At the rear of a warehouse robot, an insulating part carries the three copper strips that a docking charger presses on. It works at 48 V and 30 A, many times a day, and 500 are needed a year.

Datum: the steel wall behind it, the robot's centreline, and the part's upper edge. Dimensions in mm.
- Strips: upright, 16 wide, 3 thick, 26 apart. Their front faces stand 34 from the wall.
- Each strip is held by two M3 × 25 countersunk screws, 9 and 61 below the upper edge, with locknuts and washers behind.
- The strips run on below the part to their cable joints, which begin 73 below the upper edge.
- The wall has M6 threads 56 to each side, 24 below the upper edge, for 25 long screws.
- The shell's recess begins 35 from the wall.
- No live metal may touch the wall, and the charger's push must not shift the strips.

The part must insulate, take blows and stay hard beside warm copper, so I choose phenolic laminate. A thermoplastic would creep under the screws. At 500 a year it's milled from plate, with no mould to pay for.

The block is 140 × 70 × 33 mm, which leaves 2 mm to the shell. Each strip lies in a groove 16.4 mm wide and 2 mm deep, so the groove's sides take sideways knocks and the copper still stands 1 mm proud for the charger. Between neighbouring strips 10 mm remains.

The M3 screws are live. Their nuts therefore sit in 11 mm bores sunk 14 mm into the back, and the screws end 9 mm short of the steel wall. The M6 heads lie in counterbores 13 mm deep in the front, away from the charger's head and 17 mm from the nearest copper.

Grooves and screw holes are cut from the front, and the nuts' seats from the back.

The part in FreeCAD (millimetres):

```python
"""Contact block. It lies on its back, its upper edge at y = 0. The charger presses the contacts into its grooves; their nuts lie deep in its back, clear of the steel wall. PORT_TOP, PORT_BOLT_Z and STRIP_BOLT_ZS are heights from the floor that the robot stands on."""

import FreeCAD as App
import Part
from FreeCAD import Vector

PORT, PORT_TOP, PORT_BOLT_Y, PORT_BOLT_Z, PORT_GROOVE, PORT_CBORE, PORT_NUT_SEAT = (140, 70, 33), 132, 56, 108, 2, (11, 13), 14
CONTACT_W = 16
CONTACT_PITCH = 26
STRIP_BOLT_ZS = (71, 123)
CLEAR = {3: 3.4, 4: 4.5, 5: 5.5, 6: 6.6, 8: 9, 10: 11}
SIDES = (-1, 1)
PORT_HOLES = [(s * PORT_BOLT_Y, PORT_BOLT_Z) for s in SIDES]
CONTACT_YS = [k * CONTACT_PITCH for k in (-1, 0, 1)]
STRIP_HOLES = [(y, z) for y in CONTACT_YS for z in STRIP_BOLT_ZS]


def drill(part, points, d, top, depth):
    """Holes in the part, from the height top down by depth."""
    return part.cut([Part.makeCylinder(d / 2, depth, Vector(x, y, top - depth)) for x, y in points])


def block(size, at=(0, 0, 0)):
    x, y, z = at
    return Part.makeBox(*size, Vector(x - size[0] / 2, y - size[1] / 2, z))


_, height, depth = PORT
port_holes, strip_holes = ([(y, PORT_TOP - z) for y, z in holes] for holes in (PORT_HOLES, STRIP_HOLES))
part = block(PORT, (0, height / 2, 0))
for y in CONTACT_YS:
    part = part.cut(block((CONTACT_W + 0.4, height, PORT_GROOVE), (y, height / 2, depth - PORT_GROOVE)))
part = drill(part, port_holes, CLEAR[6], depth, depth)
part = drill(part, port_holes, PORT_CBORE[0], depth, PORT_CBORE[1])
part = drill(part, strip_holes, CLEAR[3], depth, depth)
part = drill(part, strip_holes, PORT_CBORE[0], PORT_NUT_SEAT, PORT_NUT_SEAT)

result = part.removeSplitter()
Part.show(result)
```
